An incubator's inner glass door is held shut by a hand-turned catch. Turning it draws the pane against a soft gasket; a quarter turn back frees the door.

Datum in mm: z = 0 at the steel flange on the pane, z outward along the turning axis.

- It turns on a steel post, 9.9 in diameter and 20.6 long. A 15 wide spring washer, 0.6 high when fitted, sits on top under a screwed washer.
- A fixed bar, 6 in diameter, runs upright 44 to the left of the axis. Its near side is at z = 5 with the door shut. Its two legs, also 6 thick, stand 36 above and below the axis.
- The gasket pushes back with about 25 N and needs some 2.3 of travel.
- The closed outer door is at z = 27.7; washers and screw head need 5.5 of that.
- Gloved fingers, 1 N m at most.
- 145 °C for hours, ethanol.
- 1,000 a year.

At 145 °C most mouldable plastics soften under load. Phenolic does not, so the knob is compression moulded in it.

A lobe reaches 51 mm from the axis. That passes fully under the bar and still misses the legs, whose near sides are 54 mm away. Its edges are 2.5 mm thick and rise to 5 mm over a 10 mm ramp, the same on both sides, so either direction works. With friction of 0.2 the torque is 25 N x (0.25 + 0.2) x 44 mm = 0.5 N m, before friction at the post and washer. Turned a quarter, the disc's 32 mm radius clears the bar by 9 mm.

The grip is 56 x 19 mm and stands 20 mm high, within the outer door's limit. Two pockets from below leave walls of about 3.5 mm, so it cures evenly. The bore tapers from 10.1 to 10.5 mm to leave the mould.

The model, in FreeCAD:

```python
"""Knob. A disc with a ramped lobe toward -x, under a hollow grip."""

import math

import FreeCAD as App
import Part
from FreeCAD import Vector

KNOB_H = 20
KNOB_R = 32
KNOB_COVE = 2
CAM_REACH = 51
CAM_H = 5
POST_D = 10


def rounded_rectangle(length, width, radius, z):
    """A centred rectangle with round corners, as a wire at height z."""
    x, y = length / 2, width / 2
    cx, cy = x - radius, y - radius
    up = Vector(0, 0, 1)
    return Part.Wire([
        Part.makeLine(Vector(x, -cy, z), Vector(x, cy, z)),
        Part.makeCircle(radius, Vector(cx, cy, z), up, 0, 90),
        Part.makeLine(Vector(cx, y, z), Vector(-cx, y, z)),
        Part.makeCircle(radius, Vector(-cx, cy, z), up, 90, 180),
        Part.makeLine(Vector(-x, cy, z), Vector(-x, -cy, z)),
        Part.makeCircle(radius, Vector(-cx, -cy, z), up, 180, 270),
        Part.makeLine(Vector(-cx, -y, z), Vector(cx, -y, z)),
        Part.makeCircle(radius, Vector(cx, -cy, z), up, 270, 360),
    ])


def tapered_block(length, width, radius, height, taper):
    """A rounded block on z = 0 whose walls lean inward by taper degrees."""
    inset = height * math.tan(math.radians(taper))
    bottom = rounded_rectangle(length, width, radius, 0)
    top = rounded_rectangle(length - 2 * inset, width - 2 * inset, radius - inset, height)
    return Part.makeLoft([bottom, top], True, True)


nose = 20
knob = Part.makeCone(KNOB_R, KNOB_R - 0.2, CAM_H)
lobe = Part.makeCone(nose, nose - 0.2, CAM_H, Vector(nose - CAM_REACH, 0, 0))
knob = knob.fuse(lobe).removeSplitter()

ramp = [(KNOB_R + 1, 0), (KNOB_R + 1, CAM_H / 2), (14, CAM_H / 2), (4, CAM_H)]
outline = ramp + [(-u, v) for u, v in ramp[::-1]]
points = [Vector(-CAM_REACH - 1, u, v) for u, v in outline]
profile = Part.Face(Part.makePolygon(points + points[:1]))
knob = knob.common(profile.extrude(Vector(2 * (CAM_REACH + 1), 0, 0))).removeSplitter()

grip_l = 56
grip = tapered_block(grip_l, 19, 5, KNOB_H, 2)
knob = knob.fuse(grip).removeSplitter()

# Cove where the grip meets the disc
cove_edges = [
    e for e in knob.Edges
    if CAM_H / 2 + 0.1 < e.CenterOfMass.z < CAM_H + 0.1
    and abs(e.CenterOfMass.x) < grip_l / 2
]
knob = knob.makeFillet(KNOB_COVE, cove_edges)

# Top rim of the grip
top_edges = [e for e in knob.Edges if e.CenterOfMass.z > KNOB_H - 0.01]
knob = knob.makeFillet(1, top_edges)

# Hollows, open at the bottom
pocket_h = KNOB_H - 3
pocket = tapered_block(16, 12, KNOB_COVE + 1, pocket_h, 2)
for x in (-16.5, 16.5):
    knob = knob.cut(pocket.translated(Vector(x, 0, 0)))
roof_edges = [e for e in knob.Edges if abs(e.CenterOfMass.z - pocket_h) < 0.01]
knob = knob.makeFillet(KNOB_COVE, roof_edges)

# Post hole
knob = knob.cut(Part.makeCone(POST_D / 2 + 0.05, POST_D / 2 + 0.25, KNOB_H))

result = knob
Part.show(result)
```
